A small walking toy swings its legs on two crosswise axles, and each axle serves both sides. Design that axle; with two in a toy we need 600,000 a year.

From the toy's centre plane outward: a plastic web, 1.2 mm to each side, with a 1.19 mm hole that must hold the axle fast; then on each side a nylon hub, from 1.25 to 5.55 mm, with a 1.35 mm bore; then a bought retaining clip, DIN 6799 size 0.8, 0.2 mm thick, for shafts of 1 to 1.4 mm. The shell's inside is 6.5 mm from the centre.

The hubs swing ±10° up to ten times a second, greased. Strong magnets pass 4 mm away and must not be pulled at. When a child presses on the toy, one end may take up to 12 N upward, with its line of action as far as 8 mm from the centre plane.

The 12 N load acts 6.8 mm outside the web, so the axle bends there with 82 N·mm. At 1.2 mm diameter the section modulus is 0.17 mm³, and the stress is 480 MPa. Hard-drawn stainless 316 wire takes that, and it is all but non-magnetic.

Formed from wire, the pin wastes almost nothing. A knurl in the middle grips the web, and the lengths under the hubs stay smooth.

It is 12.7 mm long, so each end stops at least 0.15 mm short of the shell. The last 0.8 mm is necked to 1 mm, so that the clip's groove, 0.8 mm at the bottom and 0.24 wide, is only 0.1 deep and can be rolled instead of cut. A land of 0.5 mm remains outside it. The clip then stands 0.1 mm off the hub, which turns freely. Small chamfers lead the pin into the web.

CAD program (CadQuery, mm):

```python
"""Hip pin."""

import cadquery as cq

LEAD_IN = 0.2  # length of the cone from each necked end to the full diameter
HIP_PIN_D, HIP_PIN_L = 1.2, 12.7
CLIP_GROOVE_D, CLIP_GROOVE_W, CLIP_LAND = 0.8, 0.24, 0.5
PIN_END_D, PIN_END_L = 1, 0.8  # the hip pins' ends are necked, so that the grooves can be rolled
PIN_CHAMFER = 0.1

CLIP_GROOVES = (CLIP_LAND, HIP_PIN_L - CLIP_LAND - CLIP_GROOVE_W)  # where each begins along the pin


def hip_pin_section():
    end = PIN_END_D / 2
    half = [(0, 0), (end - PIN_CHAMFER, 0), (end, PIN_CHAMFER), (end, PIN_END_L), (HIP_PIN_D / 2, PIN_END_L + LEAD_IN)]
    return [*half, *[(r, HIP_PIN_L - z) for r, z in reversed(half)]]


def make_hip_pin():
    """Stands on z = 0, so the toy's centre plane lies at z = 6.35. Grooved for a clip at each end; the knurl in the middle, where the web holds it, is drawn plain."""
    pin = cq.Workplane("XZ").polyline(hip_pin_section()).close().revolve(360, (0, 0), (0, 1))
    for z in CLIP_GROOVES:
        groove = (
            cq.Workplane("XY", origin=(0, 0, z))
            .circle(HIP_PIN_D)
            .circle(CLIP_GROOVE_D / 2)
            .extrude(CLIP_GROOVE_W)
        )
        pin = pin.cut(groove)
    return pin


result = make_hip_pin()
```
